Background: in a small biped's shin, the ankle's servo leans forward and the knee's fork leans back. One rigid piece joins them. The right shin mirrors the left. 60,000 a year, indoors.

Requirements, from the centre of the servo's tail face (x away from the servo, y to the rear, z along the joint axes):
- Servo: tail face 19.5 mm in y and 23.2 in z. Each corner of both covers has a recess 1.3 deep with a 1.6 mm screw, at x -2, y ±7.75. The recess is open to the case's edges and reaches 1.8 mm inward from the screw's axis.
- Fork: flat base centred at x 13.3, y 3.8, its normal turned 57.5 degrees from x toward the rear. The base has a recess 9.1 x 18.1 mm, 1.6 deep, long along z, and two 2 mm screws at z ±6 that reach 2.4 mm past the base.
- Load: the knee drive slips at up to 1.5 N m about z.

The two faces fix a wedge with 57.5 degrees between servo and fork. I make it even about its middle plane, so the right shin takes the same piece turned over and one mould serves both.

Four tabs lie in the servo's recesses under its own screws. The 1.5 N m acts across 15.5 mm: 97 N a side, 48 N a tab. At the hole a tab keeps 1.75 × 1.3 mm, so it sees about 21 MPa, comfortable for moulded PA6-GF30.

On the fork's side, a 9 × 18 mm key fills the recess and takes shear off the two screws. Their pilots go 3 mm below the seat, so the wall there is 4.1 mm and the pilots stay closed. Behind it the wedge is hollow, open toward the servo, with side walls of 1.6 to 1.8 mm; a solid block would sink as it cooled. Three small slots pierce the front under the seat.

The model, in FreeCAD:

```python
"""Shin wedge. The origin is on the ankle's axis; the centre of the servo's tail face lies at x 26.5, y 0, z -1.4. The yoke is the knee's fork."""

import math

import FreeCAD as App
import Part
from FreeCAD import Vector

THIGH = 56
THIGH_LEAN = -4
SHIN, SHIN_LEAN, KNEE_YOKE_LEAN, ANKLE_SERVO_LEAN = 55, -6, 29, -28.5
DRAFT = 0.6
TAIL = 26.5
HALF = 9.75
BACK = -13
TOP = 10.2
MID = (BACK + TOP) / 2
CORNER_IN = 2
RECESS = 1.3
TAB_R = 1.7
CORNERS = [(TAIL - CORNER_IN, s * (HALF - CORNER_IN)) for s in (1, -1)]
CASE_CLEAR = 1.8
YOKE_REACH = 20.5
YOKE_HALF = 10
KEY_W = 9
KEY_L = 18
KEY_H = 1.6
KEY_SCREWS = (-6, 6)
LEAD_IN = 0.3
PILOT = 1.6
BRACKET_WALL = 1.5
WEDGE_WALL = 3.9
WEDGE_PILOT = 3
WEDGE_SLOTS = (4.6, 1, 6.8)


def plate(x0, x1, y0, y1, r=0):
    """The corners of a rectangle, and their radii."""
    return [(x0, y0), (x1, y0), (x1, y1), (x0, y1)], [r] * 4


def outline(points, radii, level, inset=0):
    """A convex polygon with one radius for each corner, drawn in by the inset."""
    corners = list(zip(points, radii))
    if sum(a[0] * b[1] - a[1] * b[0] for a, b in zip(points, [*points[1:], points[0]])) < 0:
        corners.reverse()
    spots = [Vector(x, y, level) for (x, y), _ in corners]
    count = len(spots)
    arcs, starts, ends = [], [], []
    for i, (_, radius) in enumerate(corners):
        before = spots[i] - spots[i - 1]
        after = spots[(i + 1) % count] - spots[i]
        before.normalize()
        after.normalize()
        # the inward normals of the two sides that meet here
        n1, n2 = Vector(-before.y, before.x, 0), Vector(-after.y, after.x, 0)
        diagonal = (n1 + n2) * (1 / (1 + n1.dot(n2)))
        if radius:
            centre = spots[i] + diagonal * radius
            r = radius - inset
            middle = n1 + n2
            middle.normalize()
            start, end = centre - n1 * r, centre - n2 * r
            arcs.append([Part.Arc(start, centre - middle * r, end).toShape()])
        else:
            start = end = spots[i] + diagonal * inset
            arcs.append([])
        starts.append(start)
        ends.append(end)
    edges = []
    for i in range(count):
        edges += arcs[i]
        edges.append(Part.LineSegment(ends[i], starts[(i + 1) % count]).toShape())
    return Part.Wire(edges)


def polar(r, degrees):
    return r * math.cos(math.radians(degrees)), r * math.sin(math.radians(degrees))


def pad(profile, start, end, draft=0, on=App.Placement()):
    """Extrudes a profile from one level of a plane to another, narrowing by the draft."""
    points, radii = profile
    base = outline(points, radii, start)
    if draft:
        inset = abs(end - start) * math.tan(math.radians(draft))
        solid = Part.makeLoft([base, outline(points, radii, end, inset)], True, True)
    else:
        solid = Part.Face(base).extrude(Vector(0, 0, end - start))
    return solid.transformed(on.toMatrix())


FRONT = App.Placement(Vector(), App.Rotation(Vector(1, 0, 0), 90))  # sketches in x and z; levels count forward
SIDE = App.Placement(Vector(), App.Rotation(Vector(1, 1, 1), 120))  # sketches in y and z; levels are x


def corner(x, y, r, out_x=0.0, out_y=0.0):
    """The patch from a corner screw out to the case's edges: a bracket's tab."""
    sy = math.copysign(1, y)
    x0, x1, y0, y1 = x - r, x + CORNER_IN + out_x, y - sy * r, y + sy * (CORNER_IN + out_y)
    return [(x0, y0), (x1, y0), (x1, y1), (x0, y1)], [r, 0, 0, 0]


def leg_frame(down, forward, angle):
    """A place in the plane of a leg: X down, Y forward, Z inward."""
    return App.Placement(Vector(down, forward, 0), App.Rotation(Vector(0, 0, 1), angle))


KNEE_AT = polar(THIGH, THIGH_LEAN)
ANKLE_AT = tuple(a + b for a, b in zip(KNEE_AT, polar(SHIN, SHIN_LEAN)))
YOKE_IN_SHIN = leg_frame(*ANKLE_AT, ANKLE_SERVO_LEAN + 180).inverse() * leg_frame(*KNEE_AT, KNEE_YOKE_LEAN + 180)
WEDGE_SEAT = YOKE_IN_SHIN * SIDE * App.Placement(Vector(0, MID, -YOKE_REACH), App.Rotation())


def flat_point(place, x, y):
    point = place.multVec(Vector(x, y, 0))
    return point.x, point.y


def tabs(body, corners, out_x=0.0, out_y=0.0):
    """Tabs that lie in a servo's corner recesses, under its screws."""
    for x, y in corners:
        for low in (BACK, TOP - RECESS):
            body = body.fuse(pad(corner(x, y, TAB_R, out_x, out_y), low, low + RECESS))
        body = body.cut(Part.makeCylinder(CASE_CLEAR / 2, TOP - BACK, Vector(x, y, BACK)))
    return body


def key(body, seat, depth):
    """The key that a yoke's base sits on, with the pilots for its two screws."""
    lead = KEY_H - LEAD_IN - 0.05
    base = plate(-KEY_W / 2, KEY_W / 2, -KEY_L / 2, KEY_L / 2, 2)
    body = body.fuse(pad(base, 0, lead, on=seat))
    body = body.fuse(pad(base, lead, KEY_H - 0.05, 45, seat))
    body = body.cut(pad(plate(-3, 3, -3.4, 3.4, 1), 0, KEY_H, on=seat))
    for y in KEY_SCREWS:
        pilot = Part.makeCylinder(PILOT / 2, KEY_H + depth, Vector(0, y, -depth))
        body = body.cut(pilot.transformed(seat.toMatrix()))
    return body


def wedge_outline():
    """The shin wedge from the side, 1 mm over at the servo and at the yoke."""
    knee = lambda x, y: flat_point(YOKE_IN_SHIN, x, y)
    (ax, ay), (bx, by) = knee(1 - YOKE_REACH, -YOKE_HALF), knee(-YOKE_REACH, -YOKE_HALF)
    shin = (ax + (bx - ax) * (-HALF - ay) / (by - ay), -HALF)
    heel = knee(1 - YOKE_REACH, YOKE_HALF)
    return [(TAIL - 1, -HALF), shin, (ax, ay), heel, (TAIL - 1, max(HALF, heel[1]))]


def wedge_room():
    """The hollow, drawn out along the yoke's seat."""
    section = plate(-2 * YOKE_REACH, -YOKE_REACH - WEDGE_WALL, BACK + BRACKET_WALL, TOP - BRACKET_WALL, 1)
    room = pad(section, -2 * YOKE_HALF, YOKE_HALF - BRACKET_WALL, DRAFT, YOKE_IN_SHIN * FRONT)
    return room.common(pad(plate(TAIL, 2 * TAIL, BRACKET_WALL - HALF, 2 * HALF), BACK, TOP))


def wedge_slots():
    """Three slots through the wedge's front, under the yoke's seat."""
    (long, high, pitch), roof = WEDGE_SLOTS, -YOKE_REACH - WEDGE_WALL - 0.5
    return [
        pad(plate(roof - high, roof, z - long / 2, z + long / 2), YOKE_HALF - BRACKET_WALL - 1, YOKE_HALF + 0.2, DRAFT, YOKE_IN_SHIN * FRONT)
        for z in (MID - pitch, MID, MID + pitch)
    ]


def make_shin_wedge():
    profile = wedge_outline(), [0, 1.5, 0, 0, 0]
    wedge = pad(profile, MID, TOP, DRAFT).fuse(pad(profile, MID, BACK, DRAFT))
    wedge = wedge.cut(pad(plate(0, TAIL, -2 * HALF, 2 * HALF), BACK, TOP))
    wedge = wedge.cut(pad(plate(-2 * YOKE_HALF, 2 * YOKE_HALF, -2 * YOKE_HALF, 2 * YOKE_HALF), 0, YOKE_REACH, on=WEDGE_SEAT))
    wedge = wedge.cut(wedge_room())
    for slot in wedge_slots():
        wedge = wedge.cut(slot)
    wedge = tabs(wedge, CORNERS, out_x=0.8, out_y=-0.15)
    wedge = key(wedge, WEDGE_SEAT, WEDGE_PILOT)
    return wedge.removeSplitter()


result = make_shin_wedge()
Part.show(result)
```
